A trailer dolly's column rocks fore and aft on one cross pin between the two track plates. Design the pin. Positions count from the middle, left and right.

- The plates' inner faces are at ±95 mm, and both plates are 10 mm thick. The left hole is reamed to 25 mm, the right one to 20 mm.
- The column's foot turns on two bronze bushes with 25 mm bores, each from 69.5 to 94.5 mm.
- The pin must not turn or wander in the plates.
- It goes in from the left. It must come out again after years outdoors.
- Worst load: 15 kN on one bush, when the whole trailer load rests on one track.
- Motion: 20 degrees each way, slow.
- Rain and road dirt. 250 a year.

The two holes suggest a shouldered pin: 24.95 mm from the left plate through both bushes, then a 20 mm spigot in the right plate. A screw in the right end draws the shoulder against that plate's inner face. This fixes the pin endwise and by friction against turning, so the bushes do the sliding.

The bush's centre is 18 mm from the plate's. As a beam over 200 mm, 15 kN gives 15 x 18 x 182 / 200 = 246 N m, or 161 MPa on the 25 mm section. 42CrMo4 leaves a wide margin for shocks.

The pin is 209 mm long, and each end stops 0.5 mm inside the plate's outer face, so the right washer clamps the plate and not the pin's end. Both ends have an M10 thread, 21 mm deep: the right one for the screw, the left one for a puller. It is turned against the tailstock because of its length, and zinc plated.

The part in CadQuery (millimetres):

```python
"""Pivot pin."""

import cadquery as cq

PLATE_IN, PLATE_T = 95, 10
AXLE_SPIGOT = 20
PIVOT_PIN = 25
EDGE = 0.5  # lead-in chamfer on each outer edge
THREAD, THREAD_DEPTH = 10, 21
CORE, DRILLED = 8.5, 26

PIVOT_PIN_END = PLATE_IN + PLATE_T - 0.5  # a screw draws the shoulder against the right plate; the left end's thread is for a puller

pin = (
    cq.Workplane("XY", origin=(0, 0, -PIVOT_PIN_END))
    .circle((PIVOT_PIN - 0.05) / 2)
    .extrude(PIVOT_PIN_END + PLATE_IN)
    .faces("<Z or >Z")
    .edges()
    .chamfer(EDGE)
)
spigot = (
    cq.Workplane("XY", origin=(0, 0, PLATE_IN))
    .circle((AXLE_SPIGOT - 0.04) / 2)
    .extrude(PIVOT_PIN_END - PLATE_IN)
    .faces(">Z")
    .edges()
    .chamfer(EDGE)
)
pin = pin.union(spigot)

# A thread in a deeper core hole at each end
for end in ("<Z", ">Z"):
    pin = pin.faces(end).workplane().hole(CORE, DRILLED)
    pin = pin.faces(end).workplane().hole(THREAD, THREAD_DEPTH)

result = pin
```
